We need the piece that backs a jacking lug at each corner of a transformer's base and carries the jack's lift and twist to the end plate of the base frame.

Measure from the vertical outer corner of the case, at mid-height of the base rail. The piece lies behind a 3 mm channel rail, which has 96 mm between its flanges and 3 mm inside bends. Two M12 bolts come through lug and rail at 140 and 229 mm. Two M8 carriage bolts come through the corner post at 38 mm, 19 mm above and below the middle; their necks are 8.2 mm square. The post's inside bend ends at 13 mm.

The end plate is 12 mm thick, 3 to 15 mm in from the end wall. Its end stops 15 mm from the long wall in one half of its height and 13 mm in the other. The halves swap at alternate corners.

The jack lifts with 7.5 kN at 184.5 mm, 45 mm outside the wall. Indoor use; 400 a year.

The jack both bends and twists this piece, and the twist sets the thickness. Taken by the plate alone, 7.5 kN × 54 mm = 405 N·m gives 3T/(bt²) = 138 MPa of shear at the post-bolt holes, where b is 61 mm. In 6 mm it would pass 500 MPa, over the yield of S355. Bending there is 1.10 kN·m / 12.2 cm³ = 90 MPa.

It is a flat laser-cut plate, 86 mm high, which clears the rail's inside bends. It ends at 254 mm, 25 mm past the last bolt.

The corner end has a 2 mm step at mid-height, at 13 and 15 mm, so it interlocks with the end plate and leaves an outside groove for the weld. Turned half round in its own plane, the same plate fits the next corner, so there is one part and not a pair. The M8 holes are 12.5 mm, since the square necks measure 11.6 mm across their corners. The plate is powder coated after welding, with the seats round its four bolt holes masked on both faces: they stay bare, since the bolts bond the case to earth through them.

The model, in OpenSCAD:

```openscad
// Base corner plate. Backs a lug, and passes the lift and the twist of a jack to an end plate.

$fn = 96;

FRAME_T = 3;
POST_R = 10;
BRACKET_LEG = 254;
BRACKET_H = 86;
BASE_PLATE_T = 12;
POST_BOLT_IN = 38;
POST_BOLT_PITCH = 38;
RAIL_BOLTS_IN = [140, 229];
CLEAR_12 = 13.5;
POST_NECK_HOLE = 12.5;
BOTH = [-1, 1];

// Cuts round holes at points of the XY plane, so far to each side of it.
module pierce(points, size, reach = 30) {
    difference() {
        children();
        for (p = points)
            translate([p[0], p[1], -reach])
                cylinder(d = size, h = 2 * reach);
    }
}

// The end of a plate of the base frame, with the corner of the case at x = 0. Two such ends interlock, and leave a groove for the weld.
function stepped_end() =
    let (root = FRAME_T + BASE_PLATE_T, tip = FRAME_T + POST_R, half = BRACKET_H / 2)
    [[tip, half], [tip, 0], [root, 0], [root, -half]];

pierce([for (s = BOTH) [POST_BOLT_IN, s * POST_BOLT_PITCH / 2]], POST_NECK_HOLE)
    pierce([for (inset = RAIL_BOLTS_IN) [inset, 0]], CLEAR_12)
        translate([0, 0, -BASE_PLATE_T])
            linear_extrude(height = BASE_PLATE_T)
                polygon(concat(stepped_end(), [for (s = BOTH) [BRACKET_LEG, s * BRACKET_H / 2]]));
```
